Between a magnifier's rim and the arm that holds it goes this short stem. Take the ball's centre as datum.

At the arm end the stem is a ball, gripped in seats of 5.4 mm spherical diameter by two plates 4.0 mm apart. The plates reach 5 mm from the datum toward the lens and should lean at least 8 degrees. At the lens end a flat saddle, 6.2 mm wide across the flat, lies against the stem. An M3 stud stands 4.5 mm out of it. The stem is screwed onto that stud with 0.7 N m and thread locker, and it must clamp the saddle firmly without the stud touching bottom.

When the user pushes the lens, the ball slips at 0.23 N m at most; the stem must not unscrew first. Keep it short, because the lens hangs on a light stand. 100,000 a year.

The length follows from what has to fit in line. The neck's shoulder is 6 mm from the ball's centre, the stud's hole needs about 8.5 mm with its drill point, and 1 mm of steel stays between them. That makes 15.5 mm.

The stem is turned from 8 mm free-cutting steel, ball end first, then faced, drilled 2.5 mm and tapped M3, and nickel plated. The thread runs 7 mm deep, so the 4.5 mm stud can never bottom and all the torque goes into clamping. A 3.6 mm countersink starts the thread cleanly.

The end face is square and wider than the saddle's flat, so it bears over the flat's whole width and the stud is not bent when the lens is pushed.

The neck is 2.5 mm with 1 mm blends. It gives 9 degrees of lean and carries at most about 150 MPa when the ball slips.

CAD program (OpenSCAD, mm):

```openscad
// Lens stem.

$fn = 96;

BALL_D = 5.4;
NECK_D = 2.5;
NECK_L = 6;
NECK_R = 1;
EDGE = 0.4;
SCREW_D = 3;
SCREW_PITCH = 0.5;
DRILL_POINT = 140;
STEM_D = 8;
STEM_END = 15.5;
STEM_MOUTH = 3.6;
STEM_THREAD = 7;
STEM_HOLE = 8;

eps = 0.01;

// Points of an arc about c from angle a to angle b, without its first point.
function arc(c, r, a, b, n = 24) =
    [for (i = [1:n]) let (t = a + (b - a) * i / n) c + r * [cos(t), sin(t)]];

// Half outline (r, z) from the ball's pole over its neck to the flat end, revolved about Z.
module turned_stem(d, end) {
    neck = NECK_D / 2;
    blend_r = neck + NECK_R;
    blend_z = sqrt(pow(BALL_D / 2 + NECK_R, 2) - pow(blend_r, 2));
    blend_a = atan2(blend_z, blend_r);
    rotate_extrude()
        polygon(concat(
            [[0, -BALL_D / 2]],
            arc([0, 0], BALL_D / 2, -90, blend_a, 48),
            arc([blend_r, blend_z], NECK_R, 180 + blend_a, 180),
            [[neck, NECK_L - NECK_R]],
            arc([blend_r, NECK_L - NECK_R], NECK_R, 180, 90),
            [
                [d / 2 - EDGE, NECK_L],
                [d / 2, NECK_L + EDGE],
                [d / 2, end - EDGE],
                [d / 2 - EDGE, end],
                [0, end]
            ]
        ));
}

// A blind hole down from z = 0, with the drill's point.
module drilled(d, depth) {
    point = d / 2 / tan(DRILL_POINT / 2);
    rotate_extrude()
        polygon([[0, eps], [d / 2, eps], [d / 2, -depth], [0, -depth - point]]);
}

// A flat-bottomed hole down from z = 0, with a 90 degree countersink.
module countersunk(d, mouth, depth) {
    translate([0, 0, -depth])
        cylinder(d = d, h = depth + eps);
    translate([0, 0, -mouth / 2])
        cylinder(r1 = 0, r2 = mouth / 2 + eps, h = mouth / 2 + eps);
}

difference() {
    turned_stem(STEM_D, STEM_END);
    translate([0, 0, STEM_END]) {
        drilled(SCREW_D - SCREW_PITCH, STEM_HOLE);
        countersunk(SCREW_D, STEM_MOUTH, STEM_THREAD);
    }
}
```
